The middle joint of a finger exoskeleton turns on a stub that is held at one end only. Measured outward from the face of the shell that holds it, an idler with a 5 mm bore runs from 0.1 to 3.7 mm, and the next shell's bush, 5 mm in bore and 7 mm outside, from 3.8 to 8.8 mm. The face has a seat 5 mm across and 0.8 mm deep, and an M2.5 countersunk screw, 6 mm long, comes through the 1.9 mm of wall left behind it. A rope pulls with up to 80 N; at 90° of bend that puts 86 N on the idler and 80 N on the bush. Sweat reaches the joint. Ten pins a year, and no more than 3 mm of room beyond the bush.

Held at one end, the pin is a short cantilever. The idler's 86 N acts 1.9 mm from the face and the bush's 80 N at 6.3 mm, together at most 667 N mm. On a 4.97 mm journal with an M2.5 thread inside, that gives 667 / 11.3 = 59 MPa. Stainless 420, tempered to 800 MPa, has ample strength and a harder surface than the bronze idler.

The length under the head is 9.7 mm: 0.8 mm in the seat, 8.6 mm for idler and bush, and 0.3 mm of end play, in three gaps of 0.1 mm. The seat locates the pin, and the screw clamps it with about 4 mm of thread.

A head 7 mm across and 1.2 mm high covers the bush and keeps the next shell on. Its 1 mm slot holds the pin while the screw is turned from inside. All of it is turned from bar, with only the slot milled afterwards.

The part in CadQuery (millimetres):

```python
"""Middle pin. Z runs outward, from 0 at the underside of the head; the face of the shell that holds the pin is at z = -8.9."""

import cadquery as cq

FAR = 120
PITCH = {1.6: 0.35, 2: 0.4, 2.5: 0.45, 3: 0.5, 4: 0.7, 5: 0.8}
RUN = 0.03
SIDE_PLAY = 0.2
LEAD_IN = 0.3
PIN_SLOT = 1
PIN_THREAD = 2.5
PIN_THREAD_L = 5.5
HINGE_Y = 12.5
OUTER_EAR_Y = (16.3, 18.3)
BUSH_5 = (5, 7, 5)  # bore, outside and length
MIDDLE_PIN_SEAT = 0.8
MIDDLE_BOSS_Y = OUTER_EAR_Y[0] + BUSH_5[2]
END_PLAY = 0.1
MIDDLE_PIN_L, MIDDLE_HEAD = MIDDLE_BOSS_Y + END_PLAY - HINGE_Y + MIDDLE_PIN_SEAT, (7, 1.2)


def tap_drill(d, depth):
    """Diameter and depth of the drilling under a thread."""
    return round(d - PITCH[d], 2), depth + 2 * PITCH[d]


def hub(d, end, root):
    """The (radius, z) points of a hub with a lead-in."""
    return [(d / 2 - SIDE_PLAY, end), (d / 2, end + SIDE_PLAY), (d / 2, root)]


SLOT_DEPTH = 0.7


def pin_head(d, height):
    return [(d / 2, height - LEAD_IN), (d / 2 - LEAD_IN, height), (0, height)]


MIDDLE_PIN = [(0, -MIDDLE_PIN_L), *hub(BUSH_5[0] - RUN, -MIDDLE_PIN_L, 0), (MIDDLE_HEAD[0] / 2, 0), *pin_head(*MIDDLE_HEAD)]
top = MIDDLE_HEAD[1]
core, core_depth = tap_drill(PIN_THREAD, PIN_THREAD_L)

pin_end = cq.Workplane("XY", origin=(0, 0, -MIDDLE_PIN_L))
thread = pin_end.circle(PIN_THREAD / 2).extrude(PIN_THREAD_L)
drilling = pin_end.circle(core / 2).extrude(core_depth)
slot = cq.Workplane("XY", origin=(0, 0, top)).box(FAR, PIN_SLOT, 2 * SLOT_DEPTH)

result = (
    cq.Workplane("XZ")
    .polyline(MIDDLE_PIN)
    .close()
    .revolve(360, (0, 0), (0, 1))
    .cut(slot)
    .cut(thread)
    .cut(drilling)
)
```
